Under a robot's rail beam, the lower run of a drag chain needs something to lie on. The chain is 106 mm wide and 56 high, and weighs 6 kg per metre with its cables. Its fixed end is held by two M6 screws 92 mm apart; 26 mm behind them, two more, 98 mm apart, hold a cable clamp. Measured forward from the first pair, the straight run on the support grows to 1,156 mm as the carriage travels. Two steel brackets, 12 mm thick, carry the piece from below at 134 and 1,054 mm. The chain must not wander sideways, fitters reach in by hand, and ceramic dust settles everywhere. Yearly need: 40.

The chain needs a flat floor, two sides and four holes, which is one folded channel. I take 3 mm S235 sheet, as it can be welded to the brackets and painted with them.

A flat strip would not do. Over the 920 mm between brackets, 6 kg per metre would bend a 136 mm wide strip by more than 8 mm. Sides 40 mm high make it a stiff channel. They also guide the chain: 130 mm between them leaves 12 mm on each side, enough for it to roll freely but not to climb out.

The length is 1,240 mm. That runs 38 mm past the furthest point where the chain lies straight, and leaves 20 mm behind the last screws. The four holes are 6.6 mm for M6. The outer edges are broken by 0.5 mm, because hands and cables touch them.

The model, in FreeCAD:

```python
"""Tray. The origin is the middle of its underside; the chain's first pair of screws is at y = 574, and forward from them is toward -y."""

import FreeCAD as App
import Part
from FreeCAD import Vector
from math import sqrt

CLEAR = {3: 3.4, 4: 4.5, 5: 5.5, 6: 6.6, 8: 9, 10: 11, 12: 13.5, 16: 17.5, 20: 22}
EDGE_BREAK = 0.5  # ground off the cut edges that a hand meets
SHEET = 3

CHAIN_FIXED = -1440
CHAIN_CLAMP_Y = 40
TRAY = (136, 40, 1240)  # across x, height, and width along y
TRAY_Y = -2000
CHAIN_BOLTS = [(x, 14) for x in (-46, 46)] + [(x, CHAIN_CLAMP_Y) for x in (-49, 49)]
TRAY_HOLES = [(x, CHAIN_FIXED + y - TRAY_Y) for x, y in CHAIN_BOLTS]


def side(x, z, r, top, y):
    """One face of the sheet in section: down at -x, across at z and up at x, with bends of radius r."""
    m = r * (1 - sqrt(0.5))
    a, b, c = Vector(-x, y, z + r), Vector(-x + m, y, z + m), Vector(-x + r, y, z)
    d, e, f = Vector(x - r, y, z), Vector(x - m, y, z + m), Vector(x, y, z + r)
    return [
        Part.LineSegment(Vector(-x, y, top), a).toShape(),
        Part.Arc(a, b, c).toShape(),
        Part.LineSegment(c, d).toShape(),
        Part.Arc(d, e, f).toShape(),
        Part.LineSegment(f, Vector(x, y, top)).toShape(),
    ]


def folded(across, height, width, thickness=SHEET):
    """Square bends with an inside radius of one thickness, and the edges of the blank broken."""
    t, x, y = thickness, across / 2, width / 2
    outer = side(x, 0, 2 * t, height, -y)
    inner = side(x - t, t, t, height, -y)
    left, right = [Part.LineSegment(Vector(s * x, -y, height), Vector(s * (x - t), -y, height)).toShape() for s in (-1, 1)]
    face = Part.Face(Part.Wire(outer + [right] + inner[::-1] + [left]))
    part = face.extrude(Vector(0, width, 0))
    # the outlines of both ends, and the lips
    rim = [e for e in part.Edges if abs(e.CenterOfMass.y) > y - 0.01 or e.CenterOfMass.z > height - 0.01]
    return part.makeChamfer(EDGE_BREAK, rim)


tray = folded(*TRAY)
holes = [Part.makeCylinder(CLEAR[6] / 2, SHEET + 2, Vector(x, y, -1)) for x, y in TRAY_HOLES]
result = tray.cut(holes)
Part.show(result)
```
